Carries the valve unit between the two beams of a bag gripper; 200 a year. Datum: the middle of the gripper's width, on the centre line of a 72 mm gap between two other plates. x runs along the beams, y across them.

- Beams: undersides in the plate's upper plane, 60 mm wide, centred on y = ±155. Slot nuts at y = ±140 take M8 x 20 screws from below, which should end 8 mm inside the beam.
- Valve unit: 0.7 kg, 48 x 136 mm, standing on top. Two M8 threads at x = 8, y = −12 and 100, screwed from below.
- A crank 25 mm thick swings up through the gap at y = −50. It comes in from the +x side as far as x = 5.
- Quick swings, dust, hands nearby.

The load is next to nothing, so fit decides. An M8 x 20 screw that ends 8 mm inside the beam leaves 12 mm for the plate, far stiffer than 0.7 kg needs.

It is a flat blank of 6061, 62 x 370 mm. That leaves 5 mm to the plates on either side and reaches the beams' outer edges. The corners have 8 mm radii.

A notch 30 mm wide comes in from the +x edge and ends at x = −3. The 25 mm crank has 2.5 mm on each side and about 8 mm at its end. Behind the notch 28 mm of plate remain, enough to tie the two halves together.

Laser cutting gives outline, notch and the four 9 mm holes in one pass, and no hole needs a closer fit. The edges are broken for the hands that reach in.

The part in build123d (millimetres):

```python
"""Valve plate. The brief's x = 0 lies at x = VALVE_X here, and z runs up from the underside. The edges are broken, but drawn sharp."""

import math
from build123d import *

PLATE_T = 12
BEAM = 60
BEAM_Y = 155
SLOT_PITCH = 30
VALVE_X = 176
VALVE_PLATE_L = 62
JAW_STROKE = 100
LEVER_T = 25
LEVER_Y = -50
TOGGLE_X = 232
FORK_GAP = LEVER_T + 1
CLEARANCE = {3: 3.4, 4: 4.5, 5: 5.5, 6: 6.6, 8: 9, 10: 11, 12: 13.5, 16: 17.5, 20: 22, 24: 26}
X, Y, Z = Vector(1, 0, 0), Vector(0, 1, 0), Vector(0, 0, 1)
SIDES = (1, -1)


def facing(at, way):
    """The plane through `at` that looks along `way`, with its x as near to forward as it can be."""
    way = Vector(way).normalized()
    x_dir = X - way * way.X if abs(way.X) < 0.9 else Y - way * way.Y
    return Plane(Vector(at), x_dir=x_dir, z_dir=way)


def grid(dx, dy, x=0, y=0):
    return sorted({(x + i * dx / 2, y + j * dy / 2) for i in SIDES for j in SIDES})


def turned(profile, at=Plane.XY):
    """A solid of revolution about the z of `at`, through (radius, z) corners."""
    corners = [p for p, q in zip(profile, profile[1:] + profile[:1]) if math.dist(p, q) > 1e-6]
    return Solid.revolve(Face(Wire.make_polygon([at.from_local_coords((r, 0, z)) for r, z in corners])), 360, Axis(at.origin, at.z_dir))


def cut(*solids):
    add(list(solids), mode=Mode.SUBTRACT)


def drill(holes):
    """Drills the piece that is being built; threads are plain, at their major diameter."""
    cut(*(turned([(0, 0), (max(h.m, h.d) / 2, 0), (max(h.m, h.d) / 2, h.thread), (h.d / 2, h.thread), (h.d / 2, h.depth), (0, h.depth + 0.3 * h.d)], facing(h.at, h.along)) for h in every(holes)))


def every(holes):
    return [h for group in holes.values() for h in group] if isinstance(holes, dict) else holes


def outline(corners, at=Plane.XY):
    """A flat face through (x, y) or (x, y, corner radius) corners."""
    face = Face(Wire.make_polygon([c[:2] for c in corners]))
    for x, y, radius in (c for c in corners if len(c) == 3):
        face = face.fillet_2d(radius, [face.vertices().sort_by_distance((x, y, 0))[0]])
    return at * (face if face.normal_at().Z > 0 else -face)


def oblong(length, width, radius, at=Plane.XY, x=0, y=0):
    return outline([(x + i * length / 2, y + j * width / 2, radius)[:3 if radius else 2] for i, j in ((-1, -1), (1, -1), (1, 1), (-1, 1))], at)


def pierced(face, *groups):
    """A flat blank with round holes: (diameter, points) for each group."""
    with BuildSketch() as blank:
        add(face)
        for d, points in groups:
            with Locations(*points):
                Circle(d / 2, mode=Mode.SUBTRACT)
    return blank.face()


INNER_SLOT = BEAM_Y - SLOT_PITCH / 2
VALVE_PLATE_SCREWS = grid(0, 2 * INNER_SLOT, x=VALVE_X)
VALVE_W = 136
VALVE_MID = (VALVE_X + 8, 44)
VALVE_SCREWS = grid(0, VALVE_W - 24, *VALVE_MID)


def toggle_way():
    """The slot in which a toggle crank's arm swings."""
    return oblong(JAW_STROKE + 20, FORK_GAP + 4, 4, x=TOGGLE_X + 1, y=LEVER_Y)


def valve_plate_blank():
    return pierced(oblong(VALVE_PLATE_L, 2 * BEAM_Y + BEAM, 8, x=VALVE_X) - toggle_way(), (CLEARANCE[8], VALVE_PLATE_SCREWS + VALVE_SCREWS))


face = valve_plate_blank()
thickness = PLATE_T
holes = ()

with BuildPart() as plate:
    extrude(face, thickness, dir=Z)
    if holes:
        drill(holes)

result = plate.part
```
